In a radio-controlled pump vehicle, a pipe leads the exhaust of a 60 kW diesel from a flexible bellows to the silencer. 50 a year are built.

Take the centre of the pipe's engine end as zero, with its axis pointing forward:
- The bellows' end sleeve, bore 50.4 mm, laps the first 15 mm.
- The far end lies 490 mm forward and 155 mm to the side, at the same height, and again points straight forward. It sits in a flange with a bore of 50.4 mm.
- A stay holds the pipe from below about 50 mm from the engine end, and needs a straight stretch there. It is a strap 4 mm thick, welded to the pipe and bolted to the deck 475 mm below the pipe's axis, and it gives forward and back.
- Lagging 12 mm thick is laced round the pipe.
- The gas may reach 600 °C, and the machine shakes and stands in damp air.

Heat and damp decide the material: 304 stainless tube, 50 × 2 mm, which fits both sockets.

The two ends are parallel and 155 mm apart sideways, so the pipe needs two equal and opposite bends in one plane. I place the corners 135 and 360 mm from the engine end, which makes each bend 35°. A shorter slanting leg would turn more sharply.

The bend radius is 125 mm, or 2.5 diameters, bent over a mandrel so that the tube stays round. The outer wall thins to about 2 × 125 / 150 = 1.7 mm. Straight lengths of 97, 195 and 91 mm remain. They give the bender room to clamp, and the first carries the stay.

One bent tube needs no joint between its ends. It is passivated after the flange and stay are welded on, but before the bellows is, because the bellows' liner would trap the acid. The bellows' weld is then only brushed with stainless wire. Its growth when hot, about 490 × 0.000018 × 580 = 5 mm, bends the stay and is left to the bellows.

The model, in CadQuery:

```python
"""Front pipe, drawn where it lies in the vehicle: -Y is forward, +Z is up, and the centre of its engine end is at (-215, -169.5, 1080)."""

import cadquery as cq

Y = cq.Vector(0, 1, 0)
PIPE_D = 50
PIPE_WALL = 2
PIPE_R = 125
SILENCER_AT = (-775, 1048)
SILENCER_X = (-60, -190)
SILENCER_NECK = 110
TURBINE_AT = (-215, 25, 1080)
BELLOWS_L = 200
BELLOWS_LAP = 15
PIPE_FLANGE_T = 8
PIPE_GASKET_T = 1.5
TURBINE_OUT = cq.Vector(*TURBINE_AT)
SILENCER_IN = cq.Vector(SILENCER_X[0], SILENCER_AT[0] + SILENCER_NECK, TURBINE_OUT.z)
FLANGE_BACK = PIPE_GASKET_T + PIPE_FLANGE_T
PIPE_SOCKET = PIPE_GASKET_T + PIPE_FLANGE_T / 2
FRONT_PIPE = [
    TURBINE_OUT - Y * (FLANGE_BACK + BELLOWS_L - BELLOWS_LAP),
    TURBINE_OUT - Y * 330,
    SILENCER_IN + Y * 135,
    SILENCER_IN + Y * PIPE_SOCKET,
]
bore = PIPE_D - 2 * PIPE_WALL

path = cq.Wire.makePolygon(FRONT_PIPE).fillet(PIPE_R)

result = (
    cq.Workplane("XZ", origin=FRONT_PIPE[0].toTuple())
    .circle(PIPE_D / 2)
    .circle(bore / 2)
    .sweep(path)
)
```
